The robot's belly has two service openings, and each needs a lid. A fitter goes in there with a hook spanner to reach the pivot lock nuts.

The floor is 1.5 mm sheet with a 60° bend: a level part, then a ramp going up. Measured from the bend, the opening runs 52 mm along the level part and 62 mm up the ramp, and it is 84 mm wide. Four M4 nuts sit in the floor, 42 mm from the bend on each face and 54 mm either side of the middle. The flat ground round the opening ends 65 mm from the bend on the level part and 80 mm up the ramp.

Chassis plates 180 mm apart stand 4 mm proud of the floor on both sides and take any grounding on stairs. Lid and screw heads must stay within those 4 mm. Expect dust and damp floors. We need ten a year.

The lid has to cover an opening that runs round a bend, so it is one piece of sheet with the same 60° fold. I use 1.5 mm 5052, which folds well, laser cut with its holes and then anodised.

The legs are 63 and 73 mm, so each end laps the opening by 11 mm. The width is 128 mm, a lap of 22 mm at each side, because the screws sit there: their centres are 12 mm from the opening and 10 mm from the lid's edge.

Height decides the thickness. A 1.5 mm lid and a 2.2 mm button head come to 3.7 mm, inside the 4 mm that the chassis plates give. The plates carry the robot if it grounds, so the lid needs no ribs.

The inside bend radius is 3 mm. The four holes are 5.5 mm, which leaves an M4 screw 0.75 mm each way. The usual 4.5 mm would leave 0.25 mm, too little for the error of the folds: lid and floor are both folded, each hole or nut can lie 0.3 mm off its distance from the bend, and together they can miss by 0.6 mm. The 7.6 mm screw head still covers the wider holes. Corners are rounded to 5 mm for the fitter's hands.

CAD program (FreeCAD, mm):

```python
"""Pivot hatch. It laps the opening in a lobe, the dip of the floor round a pivot, from outside. About the lobe's bend, X along the level part and Z up."""

import math
import FreeCAD as App
import Part
from FreeCAD import Vector

HATCH_HOLE_D = 5.5  # for M4: lid and floor are both folded, so hole and nut can miss each other by 0.6
LOBE_RAMP = 60
FLOOR_T = 1.5
HATCH_OPENING = (52, 62, 42)  # in each lobe: from its bend along the flat and up the ramp, half width. A hook spanner swings a third of a turn on the pivots' lock nuts
HATCH_LAP = (11, 22)  # at the ends and at the sides
HATCH_SCREW_AT = (42, 54)  # from the bend, and from the middle
BEND_R, SHEET_R = 3, 5  # inside a bend, and on a free corner


def sind(a):
    return math.sin(math.radians(a))


def cosd(a):
    return math.cos(math.radians(a))


def tand(a):
    return math.tan(math.radians(a))


LOBE_FACES = [App.Rotation(Vector(0, 0, 0), 0) * App.Rotation(Vector(1, 0, 0), 180), App.Rotation(Vector(0, 1, 0), LOBE_RAMP + 180)]  # the flat and the ramp: X away from that bend, Z out of the hull
HATCH_LEGS, HATCH_W = [reach + HATCH_LAP[0] for reach in HATCH_OPENING[:2]], HATCH_OPENING[2] + HATCH_LAP[1]

(flat, ramp), t = HATCH_LEGS, FLOOR_T
x, z = -ramp * cosd(LOBE_RAMP), ramp * sind(LOBE_RAMP)


def bend(r):
    """Three points of the bend at radius r, from the flat to the ramp."""
    middle = Vector(BEND_R * tand(LOBE_RAMP / 2), -HATCH_W, BEND_R)
    return [middle - Vector(sind(a), 0, cosd(a)) * r for a in (0, LOBE_RAMP / 2, LOBE_RAMP)]


inner, outer = bend(BEND_R), bend(BEND_R + t)
flat_in, flat_out = Vector(flat, -HATCH_W, 0), Vector(flat, -HATCH_W, -t)
ramp_in = Vector(x, -HATCH_W, z)
ramp_out = Vector(x - t * sind(LOBE_RAMP), -HATCH_W, z - t * cosd(LOBE_RAMP))
section = Part.Wire([
    Part.makeLine(flat_in, inner[0]),
    Part.Arc(*inner).toShape(),
    Part.makeLine(inner[2], ramp_in),
    Part.makeLine(ramp_in, ramp_out),
    Part.makeLine(ramp_out, outer[2]),
    Part.Arc(outer[2], outer[1], outer[0]).toShape(),
    Part.makeLine(outer[0], flat_out),
    Part.makeLine(flat_out, flat_in),
])
hatch = Part.Face(section).extrude(Vector(0, 2 * HATCH_W, 0))

corners = [e for e in hatch.Edges if abs(e.Length - t) < 1e-4]
hatch = hatch.makeFillet(SHEET_R, corners)

for face in LOBE_FACES:
    for j in (-1, 1):
        start = face.multVec(Vector(HATCH_SCREW_AT[0], j * HATCH_SCREW_AT[1], -1))
        hatch = hatch.cut(Part.makeCylinder(HATCH_HOLE_D / 2, t + 2, start, face.multVec(Vector(0, 0, 1))))

result = hatch
Part.show(result)
```
